Design the rear half of a toy robot's left upper arm, from shoulder to elbow. Origin: shoulder axis at the robot's mid-plane; x outwards along the axis, y back, z up, arm hanging.

- **Front half:** joins at y = 0. Posts for 2.2 mm tapping screws, driven from behind, end at (x, z) = (58, 7), y −2, and (75, −8.5), y 0.
- **Torso:** 12.3 mm bearings at x 37–38.6 and 45.2–47.7; outside them a round socket, radius 15.2 about x 60. Between them a stop rib, 6.9 above the axis and 10.2 behind it, must halt the arm at 42.3° forward.
- **Drive lever:** hexagon socket, 9.8 across flats at x 25.3, widening 0.55° a side to x 35, corners up and down.
- **Forearm:** collar bore 21.6 about x 75, z −15 to −24; a 3.3 mm peg enters from behind at z −19.75.
- **Two 1 mm leads** run from shoulder to hand.

Test loads: 90 N on the forearm, 0.34 N m about the shoulder. 200,000 a year.

Everything turns about an axis that lies in the joint plane, so this half moulds in a plain two-plate tool. White ABS with 1.2 mm walls suits a shell that shows.

The journal is 12 mm across with a 5.8 mm bore for the leads. A 90 N pull down at x 75 puts 2.6 N m on it at the outer bearing; with the front half it has 160 mm³, so 16 MPa. An outward pull low on the forearm is worse, and so is a forward one, since the halves can slide on each other; both need a test.

A 16.8 mm flange behind the inner bearing keeps the arm from being pulled out. The lug between the bearings reaches 14 mm from the axis. It meets the stop at about 12 mm, so 0.34 N m is 28 N there.

The shoulder ball, 14.8 mm radius, clears its socket by 0.4 mm, and its wall thickens towards the journal. From it a 24 mm elbow turns down to a 20.4 mm stub with a 3.6 mm hole for the forearm's peg. Screw heads sink into wells.

The part in build123d (millimetres):

```python
"""Left arm back."""

import math
from functools import cache
from build123d import *

WALL = 1.2
CONE = 0.035  # the slope of a ring's faces where they lie along the draw
FRONT, BACK = -1, 1
BALL_X = 60
BALL_R = 14.8
ARM_X, ARM_R, ELBOW_R, CUFF_Z = 75, 12, 13, -15
COLLAR_Z = -23.5
SMALL = (2.2, 1.7, 4.2)
FLOOR = 1.5
SOCKET = 1.2
WELL_DRAFT = 0.9
ARM_SCREWS = [(58, 7, -2), (75, -8.5, 0)]
LEVER_X = (22.3, 25.3, 35)
JOURNAL_R, HEX_R, HEX_DRAFT, WIRE_BORE, BALL_FACE = 6, 5.7, 0.55, 5.8, 48.2
BEARINGS_X = [(37, 38.6), (45.2, 47.7)]
STOP_LUG = [(4.3, 4), (2.5, 14, 0.8)]
STOP_X = (39.2, 44.6)


def spot(axis, u, v, w):
    """The point at w along the axis and (u, v) across it."""
    return Vector({"x": (w, u, v), "y": (u, w, v), "z": (u, v, w)}[axis])


def polar(radius, degrees, at=(0, 0)):
    return at[0] + radius * math.cos(math.radians(degrees)), at[1] + radius * math.sin(math.radians(degrees))


def flipped(half):
    return [(-u, *rest) for u, *rest in reversed(half)]


def whole(half):
    """A symmetric outline from its half."""
    return half + [p for p in flipped(half) if abs(p[0]) > 1e-6]


def oblong(u0, u1, v0, v1, radius=0):
    return [(u0, v0, radius), (u1, v0, radius), (u1, v1, radius), (u0, v1, radius)]


def outline(corners, axis, w, inset=0.0):
    """A wire of lines and corner arcs across the axis at w, drawn in by inset."""
    points = [complex(*c[:2]) for c in corners]
    hand = math.copysign(1, sum((a.conjugate() * b).imag for a, b in zip(points, points[1:] + points[:1])))
    turns = []
    for k, p in enumerate(points):
        a, b = p - points[k - 1], points[(k + 1) % len(points)] - p
        a, b = a / abs(a), b / abs(b)
        bend = math.atan2((b / a).imag, (b / a).real)
        across = 1j * (a + b) / abs(a + b)
        p += across * hand * inset / math.cos(bend / 2)
        if len(corners[k]) > 2 and corners[k][2]:
            radius = max(corners[k][2] - inset * hand * math.copysign(1, bend), 0.3)
            run = radius * math.tan(abs(bend) / 2)
            turn = [p - a * run, p + across * math.copysign(radius / math.cos(bend / 2) - radius, bend), p + b * run]
        else:
            turn = [p]
        turns.append([spot(axis, q.real, q.imag, w) for q in turn])
    edges = []
    for turn, following in zip(turns, turns[1:] + turns[:1]):
        edges += [Edge.make_three_point_arc(*turn)] if len(turn) > 1 else []
        edges.append(Edge.make_line(turn[-1], following[0]))
    return Wire(edges)


def prism(corners, axis, start, end, draft=0.0, inset=0.0):
    """The outline, true at start, narrowing by the draft on its way to end."""
    first = outline(corners, axis, start, inset)
    if not draft:
        return Solid.extrude(Face(first), spot(axis, 0, 0, end - start))
    return Solid.make_loft([first, outline(corners, axis, end, inset + abs(end - start) * math.tan(math.radians(draft)))], ruled=True)


def turned(profile, axis, at=(0, 0)):
    """A body of revolution from (radius, place along the axis)."""
    section = Wire.make_polygon([spot(axis, at[0] + 0.6 * r, at[1] + 0.8 * r, w) for r, w in profile])
    return Solid.revolve(Face(section), 360, Axis(spot(axis, *at, 0), spot(axis, 0, 0, 1)))


def post(axis, at, tip, root, d, draft=0.6):
    """A round post or core pin, d across at its tip and wider toward its root."""
    return turned([(0, tip), (d / 2, tip), (d / 2 + abs(root - tip) * math.tan(math.radians(draft)), root), (0, root)], axis, at)


def boss(axis, at, tip, root, screw):
    return post(axis, at, tip, root, 2.1 * screw[0])


def pilot(axis, at, mouth, bottom, screw):
    """The cored hole for a tapping screw, true 3 mm from its mouth."""
    return post(axis, at, bottom, mouth, screw[1] - 2 * (abs(bottom - mouth) - 3) * math.tan(math.radians(0.55)), 0.55)


def well(axis, at, joint, out, screw, inset=0.0):
    """The tube that sinks a screw's head from out down to the joint, and fits over its boss."""
    way = math.copysign(1, out - joint)
    tip = joint + way * (FLOOR / 2 if inset else -SOCKET)
    return post(axis, at, tip, out, screw[2] + 2.8 - 2 * inset, WELL_DRAFT)


def well_bore(axis, at, joint, out, screw):
    way, socket, hole, head = math.copysign(1, out - joint), 1.05 * screw[0] + 0.12, screw[0] / 2 + 0.15, screw[2] / 2 + 0.3
    steps = [(0, -SOCKET - 0.1), (socket + 0.25, -SOCKET - 0.1), (socket, -SOCKET + 0.4), (socket, 0), (hole, 0), (hole, FLOOR), (head, FLOOR),
             (head + abs(out - joint) * math.tan(math.radians(WELL_DRAFT)), abs(out - joint)), (0, abs(out - joint))]
    return turned([(r, joint + way * w) for r, w in steps], axis, at)


def wells_past(screws, screw):
    """What of a back half's wells stands across y = 0."""
    return [well("y", (x, z), y, 10, screw) & prism(oblong(x - 9, x + 9, z - 9, z + 9), "y", 0, -60) for x, z, y in screws]


@cache
def upper_arm(inset=0.0):
    """Journal, shoulder ball, elbow and stub of the left arm."""
    ball = Solid.make_sphere(BALL_R - inset, Plane((BALL_X, 0, 0), (0, 0.6, 0.8), (1, 0, 0)))
    if inset:  # the ball's wall thickens toward the journal, to bear a pull on the hand
        ball &= Solid.make_sphere(BALL_R - inset, Plane((BALL_X + 2.5 * inset, 0, 0), (0, 0.6, 0.8), (1, 0, 0)))
    face = BALL_FACE - 0.2 + 2.5 * inset
    ball &= turned([(0, face), (20, face + 20 * CONE), (20, 90), (0, 90)], "x")
    tube = Face(Wire.make_circle(ARM_R - inset, Plane((ARM_X, 0, CUFF_Z), (0.6, 0.8, 0), (0, 0, 1))))
    elbow = Solid.revolve(tube, 80, Axis((ARM_X - ELBOW_R, 0, CUFF_Z), (0, -1, 0)))
    elbow &= turned([(0, CUFF_Z + 0.1 + inset - 10 * CONE), (40, CUFF_Z + 0.1 + inset + 30 * CONE), (40, 20), (0, 20)], "z", (ARM_X, 0))
    stub = post("z", (ARM_X, 0), COLLAR_Z - 1.5 - inset, CUFF_Z + 3, 2 * (ARM_R - 1.8 - inset), 0)
    hub, bearing = LEVER_X[2] + 0.2, BEARINGS_X[0][0] - 0.2
    if inset:
        return ball + elbow + stub + post("x", (0, 0), LEVER_X[1] - 1, 53, WIRE_BORE + 2 * (WALL - inset), 0)
    journal = turned([(0, hub - 4 * CONE), (JOURNAL_R + 2.4, hub + 4 * CONE), (JOURNAL_R + 2.4, bearing - 0.6), (JOURNAL_R + 1.8, bearing - 2 * CONE), (JOURNAL_R, bearing), (JOURNAL_R, 53), (0, 53)], "x")
    x0, x1 = STOP_X
    lug = prism(whole(STOP_LUG), "x", x0 - 1, x1 + 1) & prism([(x0, 0), (x0 + 0.2, -6), (x1 - 0.2, -6), (x1, 0), (x1 - 0.2, 6), (x0 + 0.2, 6)], "z", 0, 20)
    return ball + elbow + stub + journal + lug + prism([polar(HEX_R, 30 + 60 * k) for k in range(6)], "x", LEVER_X[1] + 0.1, hub + 0.5, -HEX_DRAFT)


PEG_Z = (CUFF_Z + COLLAR_Z) / 2 - 0.5  # the forearm's pegs key into the arm's stub


@cache
def arm_half(side):
    with BuildPart() as room:
        add(upper_arm(WALL))
        add([boss("y", (x, z), y, -20, SMALL) if side == FRONT else well("y", (x, z), y, 20, SMALL) for x, z, y in ARM_SCREWS], mode=Mode.SUBTRACT)
    with BuildPart() as half:
        add(upper_arm())
        add(room.part, mode=Mode.SUBTRACT)
        split(bisect_by=Plane.XZ, keep=Keep.TOP if side == FRONT else Keep.BOTTOM)
        if side == BACK:
            add(wells_past(ARM_SCREWS, SMALL))
        add([pilot("y", (x, z), y, y - 8.5, SMALL) if side == FRONT else well_bore("y", (x, z), y, 20, SMALL) for x, z, y in ARM_SCREWS], mode=Mode.SUBTRACT)
        add(post("y", (ARM_X, PEG_Z), side * 7, side * 12, 3.6, 0), mode=Mode.SUBTRACT)
    return half.part


result = arm_half(BACK)
```
